- Closes a round switch box to IP65, guides the top of its shaft and carries a clear indicator dome.
- Datum: joint plane z = 0, shaft axis z; mm.
- Box mouth: 93.5 bore down to −5.5, then thread M92 × 1.5 to −13.5; O-ring 90 × 2.
- The box has an ear with a 4.5 hole at (0, 53.5). An M4 screw reaching into it from above must fix the lid's angle, since the dome's windows have to face ±x.
- Shaft bush: 14 outside, 10 long, top at z = 21.
- Dome: seated at z = 21 on an O-ring 49 × 1.5, held by M4 screws at (±22.5, ±22.5), reaching 6.5 in.
- Outdoor use; opened by hand for wiring.
- 3,000 a year.

The lid is a thin domed shell with bosses, so I die cast it in A380. Thread, seal groove and bush seat are turned afterwards.

A thread alone stops at no fixed angle, yet the windows must face ±x. The lid is therefore screwed home and turned back, by less than one turn, until its ear meets the one on the box. An M4 thread in the ear takes the lock screw. That can lift the lid by up to 1.5 mm, so the O-ring seals on the mouth's bore and not on the joint face. Its 90 mm groove squeezes it to 1.75 mm.

The spigot reaches 13 mm into the box. Above the joint the shell narrows from 98 to 58 mm, with a 4 mm top. A hub inside holds the bush over its full 10 mm. The four dome screws enter blind bosses, so they open no path for water.

CAD program (FreeCAD, mm):

```python
"""Lid."""

import math

import FreeCAD as App
import Part
from FreeCAD import Vector

UP = Vector(0, 0, 1)
DOWN = Vector(0, 0, -1)
SIDES = (1, -1)
COARSE = {2.5: 0.45, 3: 0.5, 4: 0.7, 5: 0.8, 6: 1, 8: 1.25}
DIE_STOCK = 0.5
BOX_D = 98
LID_H = 21
LID_TOP_D = 58
LID_SPIGOT = 13
LID_THREAD = 92
MOUTH_D = 93.5
LID_LAND, LID_GROOVE = MOUTH_D - 0.2, (90, -3.5, 3)
LOCK_Y, LOCK_W, LOCK_T = 53.5, 10, 6  # the lock screw at the back sets the windows along x
BUSH_D = 14
BUSH_L = 10
DOME_SCREWS = 45


def tapped(places, d, length):
    """The tap drill and the thread, down from each place."""
    pitch = COARSE[d]
    drill_d = round(d - pitch + 0.01, 1)
    depth = round(length + 1.6 * pitch + 0.05, 1)
    holes = []
    for place in places:
        holes.append(Part.makeCylinder(drill_d / 2, depth, place, DOWN))
        holes.append(Part.makeCylinder(d / 2, length, place, DOWN))
    return holes


def on_corners(w, h, z):
    return [Vector(i * w / 2, j * h / 2, z) for i in SIDES for j in SIDES]


DOME_PLACES = on_corners(DOME_SCREWS, DOME_SCREWS, LID_H)
LID_HOLES = tapped(DOME_PLACES, 4, 7.6) + tapped([Vector(0, LOCK_Y, LOCK_T)], 4, LOCK_T + 1.5)
SPIGOT_PROFILE = [(LID_THREAD / 2 - 1, -LID_SPIGOT), (LID_THREAD / 2, 1 - LID_SPIGOT), (LID_THREAD / 2, LID_GROOVE[1]), (LID_LAND / 2, LID_GROOVE[1]), (LID_LAND / 2, 0)]


def outline(*corners):
    """A closed wire through the corners (u, v) or (u, v, radius)."""
    points = [Vector(c[0], c[1], 0) for c in corners]
    bends = []
    for i, c in enumerate(corners):
        point = points[i]
        if len(c) == 2:
            bends.append((point, None, point))
            continue
        r = c[2]
        before = (points[i - 1] - point).normalize()
        after = (points[(i + 1) % len(points)] - point).normalize()
        half = before.getAngle(after) / 2
        inward = (before + after).normalize()
        reach = r / math.tan(half)
        bends.append((point + before * reach, point + inward * (r / math.sin(half) - r), point + after * reach))
    edges = []
    for i, (start, middle, end) in enumerate(bends):
        edges.append(Part.LineSegment(bends[i - 1][2], start).toShape())
        if middle is not None:
            edges.append(Part.Arc(start, middle, end).toShape())
    return Part.Wire(edges)


def revolved(*corners):
    """The outline (radius, place along the axis) turned about Z."""
    face = Part.Face(outline(*corners).rotated(Vector(0, 0, 0), Vector(1, 0, 0), 90))
    return face.revolve(Vector(0, 0, 0), UP, 360)


def turned(profile):
    return revolved((0, profile[0][1]), *profile, (0, profile[-1][1]))


def lock_ear(face):
    """The ear drawn up from the face, narrowing by the draft angle."""
    height = LOCK_T + DIE_STOCK
    sections = []
    for z in (0, height):
        inset = z * math.tan(math.radians(2))
        x, y, r = LOCK_W / 2 - inset, (LOCK_W + 2) / 2 - inset, 2 - inset
        section = outline((x, y, r), (-x, y, r), (-x, -y, r), (x, -y, r))
        sections.append(section.translated(Vector(0, LOCK_Y - 1.2, face + z)))
    return Part.makeLoft(sections, True, True)


def lid_casting():
    r, end = BOX_D / 2, -LID_SPIGOT - DIE_STOCK
    room = turned([(r - 6.7, end), (r - 7.5, 7.5, 3), (LID_TOP_D / 2 - 1.5, LID_H - 4, 3), (11, LID_H - 4, 1.5), (10.5, LID_H - BUSH_L)])
    for place in DOME_PLACES:
        room = room.cut(turned([(3.6, -11.5, 1), (4.4, 0)]).translated(place))
    casting = turned([(r, -LID_SPIGOT), (r, -DIE_STOCK), (r - 0.3, 7, 5), (LID_TOP_D / 2, LID_H)])
    casting = casting.fuse(lock_ear(-DIE_STOCK))
    for place in DOME_PLACES:
        casting = casting.fuse(turned([(5.4, -8), (5, 0)]).translated(place))
    return casting.removeSplitter().cut(room)


lid = lid_casting()
lid = lid.cut(revolved(*SPIGOT_PROFILE, (BOX_D, 0), (BOX_D, -LID_SPIGOT)))
d, middle, w = LID_GROOVE
lid = lid.cut(revolved((d / 2, middle - w / 2), (d, middle - w / 2), (d, middle + w / 2), (d / 2, middle + w / 2)))
lid = lid.cut(Part.makeCylinder(BUSH_D / 2, LID_H))
for hole in LID_HOLES:
    lid = lid.cut(hole)

result = lid.removeSplitter()
Part.show(result)
```
